The cutting torch's 35 mm round barrel rests on this piece, which swivels on the end of a holder's arm. Datum: the arm's end face, on the arm's axis; x outward. The torch stands square to that axis and crosses it about 28 mm out.

The arm ends in a disc 41 mm across, with a bore of 18 mm, 10.5 mm deep. Two M5 set screws at right angles point at the bore's centre, 5 mm behind the face. The user must be able to turn the torch to any angle, lock it there, and slacken it without the saddle falling out.

A bent strap, 56 mm across the torch and 42 mm along it, pulls the barrel in with four M5 screws, 40 mm long. They are 46 mm apart across the torch and 32 mm along it, and their ends may stand out behind.

Up to 270 N acts along the torch. Heat, dust and spatter are normal. We make 1,000 yearly.

A 90° vee holds a round barrel on two lines and centres it without a matched bore. The block is 6061, 56 x 42 x 18.5 mm to suit the strap, milled and anodised.

The vee is 34 mm wide at its mouth. A 12 mm root radius leaves 6.5 mm of metal behind it. A 35 mm barrel touches 17.5 mm from the vee's corner, on flats that run from 12 to 24 mm. The strap's screws thread through the full 18.5 mm. They lie 28 mm from the arm's axis, so their ends pass outside the 41 mm disc.

On the back, a boss 36 mm across and 1.5 mm high seats on the arm. From it stands a spigot of 17.95 mm, 10 mm long. The set screws enter a groove 5.5 mm wide and 1 mm deep, so slackened screws still keep the saddle in place. At the groove 270 N x 30 mm gives 20 MPa.

The part in OpenSCAD (millimetres):

```openscad
// Saddle. x = 0 is the block's back face; the arm's end face, the brief's datum, lies at x = -1.5.

$fn = 96;
eps = 0.01;

LEAD_IN = 0.5;
SPIGOT_D = 18;
SPIGOT_L = 10;
SPIGOT_PLAY = 0.05;
GROOVE_D = 16;
GROOVE_W = 5.5;
SWIVEL_LOCK = 5;
SADDLE_W = 56;
SADDLE_H = 42;
SADDLE_T = 18.5;
SADDLE_BOSS_D = 36;
SADDLE_BOSS_T = 1.5;
VEE_W = 34;
VEE_R = 12;
STRAP_SCREWS = [46, 32];
STRAP_HOLES = [for (i = [-1, 1], k = [-1, 1]) [i * STRAP_SCREWS[0] / 2, k * STRAP_SCREWS[1] / 2]];

// The saddle seen along the torch, from its back face.
module saddle_outline() {
    offset(r = -VEE_R) offset(delta = VEE_R)
        polygon([
            [0, -SADDLE_W / 2], [SADDLE_T, -SADDLE_W / 2], [SADDLE_T, -VEE_W / 2],
            [SADDLE_T - VEE_W / 2, 0],
            [SADDLE_T, VEE_W / 2], [SADDLE_T, SADDLE_W / 2], [0, SADDLE_W / 2]
        ]);
}

// The spigot stands on z = 0, with its lead-in at the top.
module spigot() {
    r = (SPIGOT_D - SPIGOT_PLAY) / 2;
    length = SADDLE_BOSS_T + SPIGOT_L;

    difference() {
        rotate_extrude()
            polygon([[0, -eps], [r, -eps], [r, length - LEAD_IN], [r - LEAD_IN, length], [0, length]]);

        // the set screws' groove
        translate([0, 0, SADDLE_BOSS_T + SWIVEL_LOCK - GROOVE_W / 2])
            linear_extrude(GROOVE_W)
                difference() {
                    circle(d = SPIGOT_D);
                    circle(d = GROOVE_D);
                }
    }
}

difference() {
    union() {
        linear_extrude(SADDLE_H, center = true) saddle_outline();
        rotate([0, -90, 0]) {
            translate([0, 0, -eps]) cylinder(d = SADDLE_BOSS_D, h = SADDLE_BOSS_T + eps);
            spigot();
        }
    }

    for (p = STRAP_HOLES)
        translate([-eps, p[0], p[1]])
            rotate([0, 90, 0])
                cylinder(d = 5, h = SADDLE_T + 2 * eps);
}
```
